We need the fixed half of a camera gimbal's roll hinge. The datum is the roll axis, which runs fore and aft, at the middle of the bracket.

It hangs under a plate 32.5 mm above the axis, by one M5 bolt over the datum and a 2 mm pin 8 mm to the left, seen from the front. Between its arms swings a block 25 mm long. At each end sits a flanged bearing, 7.938 mm outside, with a 9.1 x 0.8 mm flange against your inner face and an inner ring 0.4 mm proud toward the block. Leave 0.6 mm of end room.

A link works behind the block, in the plane of your rear arm: its 7 mm eye moves on a 20 mm radius to the left, 30 degrees up and down. Two lugs on the swinging part must meet the rear arm at 32 degrees. Their inner corners are 5 mm above the axis, 18.4 mm right and 10.8 mm left.

Load: 9 N in a hard landing. 2,000 a year.

A U bent from one strip needs no joints, and 5052-H32 takes a 3 mm inside radius in 3 mm sheet. That thickness holds the full 2.8 mm of the front bearing's ring behind its flange. The rear flange stands off its arm by the 0.6 mm of end room, which leaves 2.2 mm of that ring in its seat.

Bends scatter, so the bearing seats are reamed in line afterwards, to 7.96 mm. The arms stand 28 mm apart: block, proud rings, flanges and 0.6 mm of room. One bearing can be bonded in to locate the block while the other slides.

The front arm is 28 mm wide at the top and narrows toward the bearing. The rear one can't be as wide: at 30 degrees the link's eye comes within 17.3 - 3.5 = 13.8 mm of the axis, measured sideways. It ends 6.5 mm to the left and 13 mm to the right. Those are also the edges that the lugs meet at 32 degrees, so the stops cost no extra piece.

Bolt and pin together keep the bracket from turning. The front arm has a spare 2 mm hole.

The part in CadQuery (millimetres):

```python
"""Roll bracket."""

import cadquery as cq

INCH = 25.4
M5_CLEAR = 5.5
PIN_D = 2
SHEET = 2
RAIL_W = 6
RAIL_Z = 175.5
RAIL_UNDER = RAIL_Z - RAIL_W / 2
CARRIER_Z = RAIL_UNDER - SHEET
ROLL_Z = 138
BEARING_W = 9 * INCH / 64
BEARING_INNER_W = 11 * INCH / 64
BEARING_FLANGE_T = INCH / 32
BEARING_PROUD = (BEARING_INNER_W - BEARING_W) / 2
BEARING_SEAT_D = 7.96  # reamed: the outer rings slip in and are bonded, but for the rear roll bearing's, which slides
YOKE_W = 25
BRACKET_T = 3
ROLL_FLOAT = 0.6  # room behind the rear bearing's flange, for the scatter of the bends
BRACKET_IN = YOKE_W / 2 + BEARING_PROUD + BEARING_FLANGE_T + ROLL_FLOAT / 2
BRACKET_TOP = CARRIER_Z - ROLL_Z
BRACKET_NEAR, BRACKET_FAR = 13, -15
BRACKET_FAR_REAR = -6.5
BRACKET_NOSE_R, BRACKET_KNEE = 7, 8
BRACKET_PIN_X = -8
BRACKET_SPARE_X = 8.5


def bracket_wall(far):
    """Outline of a wall of the roll bracket, which narrows to the bearing."""
    knee = BRACKET_KNEE if far < BRACKET_FAR_REAR else -2
    points = [(far, BRACKET_TOP), (far, knee), (-BRACKET_NOSE_R + 2, -BRACKET_NOSE_R), (BRACKET_NOSE_R, -BRACKET_NOSE_R), (BRACKET_NEAR, 0), (BRACKET_NEAR, BRACKET_TOP)]
    return cq.Sketch().polygon(points + points[:1]).vertices("not >Y").fillet(4)


def bent_block(width, top, radius):
    """Long block with its upper edges rounded as the bends are."""
    return (
        cq.Workplane("XY", origin=(0, 0, top))
        .rect(-2 * BRACKET_FAR, width)
        .extrude(-2 * BRACKET_TOP)
        .edges("|X and >Z")
        .fillet(radius)
    )


out, flat = BRACKET_IN + BRACKET_T, BRACKET_IN - BRACKET_T
front, rear = bracket_wall(BRACKET_FAR), bracket_wall(BRACKET_FAR_REAR)

walls = (
    cq.Workplane("XZ", origin=(0, -out, 0))
    .placeSketch(front)
    .extrude(-(out + flat - BRACKET_T))
    # the rear wall is narrower, to pass the roll link
    .union(cq.Workplane("XZ", origin=(0, out, 0)).placeSketch(rear).extrude(out))
)

top_holes = (
    cq.Workplane("XY", origin=(0, 0, BRACKET_TOP))
    .circle(M5_CLEAR / 2)
    .moveTo(BRACKET_PIN_X, 0)
    .circle(PIN_D / 2)
    .extrude(-BRACKET_T)
)
front_holes = (
    cq.Workplane("XZ", origin=(0, -out, 0))
    .circle(BEARING_SEAT_D / 2)
    .moveTo(BRACKET_SPARE_X, 0)
    .circle(PIN_D / 2)
    .extrude(-BRACKET_T)
)
rear_hole = cq.Workplane("XZ", origin=(0, out, 0)).circle(BEARING_SEAT_D / 2).extrude(BRACKET_T)

result = (
    bent_block(2 * out, BRACKET_TOP, 2 * BRACKET_T)
    .cut(bent_block(2 * BRACKET_IN, BRACKET_TOP - BRACKET_T, BRACKET_T))
    .intersect(walls)
    .cut(top_holes)
    .cut(front_holes)
    .cut(rear_hole)
)
```
